A cargo drone lands on two skids, and this part is the long member of one. It passes through two feet whose centres are 1,400 mm apart. Each foot has a round bore of 40.3 mm, 120 mm long, and a 6 mm cross hole for a spring pin, tilted 15° from level, 40 mm outboard of its centre.

The skid stops the feet from spreading, with 1.1 kN along it in a hard landing. On soft ground it also carries half the aircraft's weight, 4.1 kN spread along its length, and twice that in a 2 g landing. It wears on gravel, so it has to be cheap and must slide out once the pins are removed. Mud should be kept out of it. 48 a year.

A wearing part that must slide out of two round bores wants to be plain tube. This one is 40 × 2 mm in 7075-T6, sawn to 1,590 mm and cross drilled for the two pins, with nothing else to make.

Soft ground loads it most. Between the feet 1,280 mm is free, and its share at rest, 3.3 kN, gives 3.3 × 1.28 / 12 = 0.35 kN m at the feet. With a section modulus of 2,161 mm³ that is about 163 MPa. The pull of 1.1 kN between the feet adds only 5 MPa. A 2 g landing on soft ground doubles the stress to about 326 MPa, 36% past the 240 MPa at which 6061-T6 yields, and a bent tube may jam in the feet instead of sliding out. So the tube is 7075-T6, which yields at about 450 MPa. It costs more than 6061, but it is still plain tube.

The pin holes lie 55 mm from the ends. The tube stands 35 mm out of each foot, and its 36 mm bore takes a stock rubber plug against mud.

The model, in FreeCAD:

```python
"""Skid, a 7075-T6 tube along x from one end at x = 0. Its pin holes run along y; it is turned 15° about x to meet those of the feet."""

import FreeCAD as App
import Part
from FreeCAD import Vector

LEG_D = 40
LEG_WALL = 2
TRACK = 1400
SKID_L = 1600
PLUG_T = 5
FITTING_D = 48
CROSS_PIN_D = 6
SKID_PIN_X = -40
X = Vector(1, 0, 0)
Y = Vector(0, 1, 0)


def rod(d, start, way, length):
    return Part.makeCylinder(d / 2, length, start, way)


def across(d, at, length):
    return rod(d, Vector(at[0], -length / 2, at[1]), Y, length)


def tube(d, wall, length):
    outer = rod(d, Vector(0, 0, 0), X, length)
    bore = rod(d - 2 * wall, Vector(0, 0, 0), X, length)
    return outer.cut(bore)


SKID_TUBE_L = SKID_L - 2 * PLUG_T
SKID_HOLES = [SKID_TUBE_L / 2 + end * (TRACK / 2 - SKID_PIN_X) for end in (-1, 1)]

skid = tube(LEG_D, LEG_WALL, SKID_TUBE_L)
skid = skid.cut([across(CROSS_PIN_D, (x, 0), FITTING_D) for x in SKID_HOLES])

result = skid
Part.show(result)
```
